- A lid over the motor box in a robot's base, opened to reach the motor and its belt.
- Datum: centre of the four M4 threads, which lie at x ±60, y ±67; x points toward the robot's column.
- Opening to close: x −48 to +64, y ±61.
- The flat seat ends at x −68 and y ±76, and at a step at x +69.
- Foam seal beneath, held at 1 mm by 8 mm steel rings at the screws.
- A pointer on the turning shoulder sweeps 10 mm above the seat near the column.
- The lid must be earthed through its screws.
- No load beyond the seal's push and a resting hand; IP40; 600 a year.

Headroom is 10 mm, so the lid stays flat: 1 mm of seal, 2 mm of sheet and a low button head of 2.2 mm come to 5.2 mm.

I use DC01 steel, laser cut, since a plain outline with four holes needs no tool at 600 a year. At 134 × 148 mm it covers the opening with 3 mm to spare at the column side and more elsewhere, and stays inside the step. The corners have a 6 mm radius.

The four 4.5 mm holes lie 7 mm in from the edges, over the steel rings. The rings take the screw force, so the sheet is not bent down into the foam.

The lid is painted, but the screw seats stay bare. Each screw then earths it.

The part in build123d (millimetres):

```python
"""Top cover."""

import math
from collections import namedtuple
from build123d import *

STOCK = 3  # on cast faces that are machined
LEAD = 0.5  # lead-in chamfer
SEAL_LEAD, SEAL_LEAD_ANGLE = 1.5, 20  # length and slope of the cone that leads an O-ring into its bore, ISO 3601-2
UNC_4_40 = 2.845
PITCH = {UNC_4_40: 0.635, 3: 0.5, 4: 0.7, 5: 0.8, 6: 1, 8: 1.25, 10: 1.5, 12: 1, 16: 1.5}  # fine from M12 up
FOOT_HOLE = 13.5
TOP_COVER = (134, 148)
TOP_COVER_THICK = 2


def corners(size, inset):
    return [(a * (size[0] / 2 - inset), b * (size[1] / 2 - inset)) for a in (-1, 1) for b in (-1, 1)]


UP = Location()


def rounded_wire(points, radii):
    """A closed polygon in the plane z = 0 with a radius at each corner, as far as its sides allow."""
    points = [Vector(*p) for p in points]
    radii = radii if isinstance(radii, (list, tuple)) else [radii] * len(points)
    turns = []
    for k, (corner, r) in enumerate(zip(points, radii)):
        if not r:
            turns.append((corner,) * 3)
            continue
        after = (k + 1) % len(points)
        back, on = points[k - 1] - corner, points[after] - corner
        half = math.radians(back.get_angle(on)) / 2
        reach = min(r / math.tan(half), back.length * (0.48 if radii[k - 1] else 0.95), on.length * (0.48 if radii[after] else 0.95))
        inward = (back.normalized() + on.normalized()).normalized() * (reach * math.tan(half) * (1 / math.sin(half) - 1))
        turns.append((corner + back.normalized() * reach, corner + inward, corner + on.normalized() * reach))
    edges = []
    for turn, following, r in zip(turns, turns[1:] + turns[:1], radii):
        edges += [Edge.make_three_point_arc(*turn)] if r else []
        edges.append(Edge.make_line(turn[2], following[0]))
    return Wire(edges)


def rounded(points, radii=0):
    face = Face(rounded_wire(points, radii))
    return face if face.normal_at().Z > 0 else -face


def oblong(size, r, centre=(0, 0)):
    with BuildSketch() as sketch:
        with Locations(centre):
            if 2 * r == size[0]:
                SlotOverall(size[1], size[0], rotation=90)
            elif r:
                RectangleRounded(*size, r)
            else:
                Rectangle(*size)
    return sketch.face()


def disc(d, centre=(0, 0)):
    return Face(Wire.make_circle(d / 2, Plane((*centre, 0))))


def prism(face, start, end, at=UP, taper=0):
    """The face drawn from level start to level end of a frame, narrowing by taper."""
    face = Pos(0, 0, start) * face
    way = Vector(0, 0, end - start)
    return at * (Solid.extrude_taper(face if end > start else -face, way, taper) if taper else Solid.extrude(face, way))


Facing = namedtuple("Facing", "name frame level size centre", defaults=[(0, 0)])
Pocket = namedtuple("Pocket", "name frame top floor size radius centre", defaults=[(0, 0)])
Bore = namedtuple("Bore", "name frame d top floor cored fit centre", defaults=[0, False, (0, 0)])
Backface = namedtuple("Backface", "name frame d level bore")
Spigot = namedtuple("Spigot", "name frame d top floor reach")
SealLead = namedtuple("SealLead", "name frame d top centre")
BACKFACE_WIDTH, DRILL_POINT = 6, 140


def clearance(size):
    return {3: 3.4, 4: 4.5, 5: 5.5, 6: 6.6, 8: 9, 10: 11, 12: FOOT_HOLE}[size]


def drill_for(holes):
    """Diameter of the drill, and the depth to which it cuts its full diameter."""
    if holes.kind == "tap":
        return round(holes.d - PITCH[holes.d] + 0.001, 1), holes.depth + (3.7 if holes.through else 3) * PITCH[holes.d]
    if holes.kind == "ream":
        return round(holes.d - 0.2, 1), holes.depth + 0.6 + 0.5 * holes.through
    return holes.d, holes.depth + 0.5 * holes.through


def spun(points):
    """The solid that a half section (radius, z) sweeps round z."""
    with BuildPart() as solid:
        with BuildSketch(Plane.XZ):
            add(rounded(points))
        revolve(axis=Axis.Z)
    return solid.part.solid()


def hole_form(holes):
    r, (drill, deep) = holes.d / 2, drill_for(holes)
    mouth = [(0, 1), (r, 1)]
    if holes.sink:
        mouth = [(0, 1), (holes.sink[0] / 2, 1), (holes.sink[0] / 2, -holes.sink[1]), (r, -holes.sink[1] or r - holes.sink[0] / 2)]
    full = holes.depth + holes.through * (2 * PITCH[holes.d] if holes.kind == "tap" else 0.5)
    pilot = [(drill / 2, -full), (drill / 2, -deep)] if drill < holes.d else []
    return spun([*mouth, (r, -full), *pilot, (0, -deep - drill / 2 / math.tan(math.radians(DRILL_POINT / 2)))])


def machine(features):
    """Cuts the features from the part that is being built."""
    for f in features:
        if isinstance(f, Facing):
            add(prism(oblong(f.size, 0, f.centre), f.level, f.level + 4 * STOCK, f.frame), mode=Mode.SUBTRACT)
        elif isinstance(f, Pocket):
            add(prism(oblong(f.size, f.radius, f.centre), f.floor, f.top + 1, f.frame), mode=Mode.SUBTRACT)
        elif isinstance(f, Backface):
            add(prism(disc(f.d), f.level - BACKFACE_WIDTH, f.level, f.frame), mode=Mode.SUBTRACT)
        elif isinstance(f, Spigot):
            r = f.d / 2
            add(f.frame * spun([(r, f.floor), (f.reach, f.floor), (f.reach, f.top + 1), (r - LEAD - 1, f.top + 1), (r, f.top - LEAD)]), mode=Mode.SUBTRACT)
        elif isinstance(f, SealLead):
            mouth = f.d / 2 + SEAL_LEAD * math.tan(math.radians(SEAL_LEAD_ANGLE))
            add(f.frame * Pos(*f.centre, f.top) * spun([(0, -SEAL_LEAD), (f.d / 2, -SEAL_LEAD), (mouth, 0), (0, 0)]), mode=Mode.SUBTRACT)
        elif isinstance(f, Bore):
            r = f.d / 2
            mouth = [(r, f.top - LEAD), (r + LEAD + 0.2, f.top + 0.2), (0, f.top + 0.2)] if f.fit else [(r, f.top + 1), (0, f.top + 1)]
            add(f.frame * Pos(*f.centre) * spun([(0, f.floor), (r, f.floor), *mouth]), mode=Mode.SUBTRACT)
        else:
            form = hole_form(f)
            with Locations(*(f.frame * Pos(u, v, f.top) for u, v in f.points)):
                add(form, mode=Mode.SUBTRACT)


TOP_SCREWS = corners(TOP_COVER, 7)


def top_cover_outline():
    with BuildSketch() as sketch:
        RectangleRounded(*TOP_COVER, 6)
        with Locations(*TOP_SCREWS):
            Circle(clearance(4) / 2, mode=Mode.SUBTRACT)
    return sketch.face()


outline = top_cover_outline()
thick = TOP_COVER_THICK
cuts = ()

with BuildPart() as sheet:
    with BuildSketch():
        add(outline)
    extrude(amount=thick)
    machine(cuts)

result = sheet.part
```
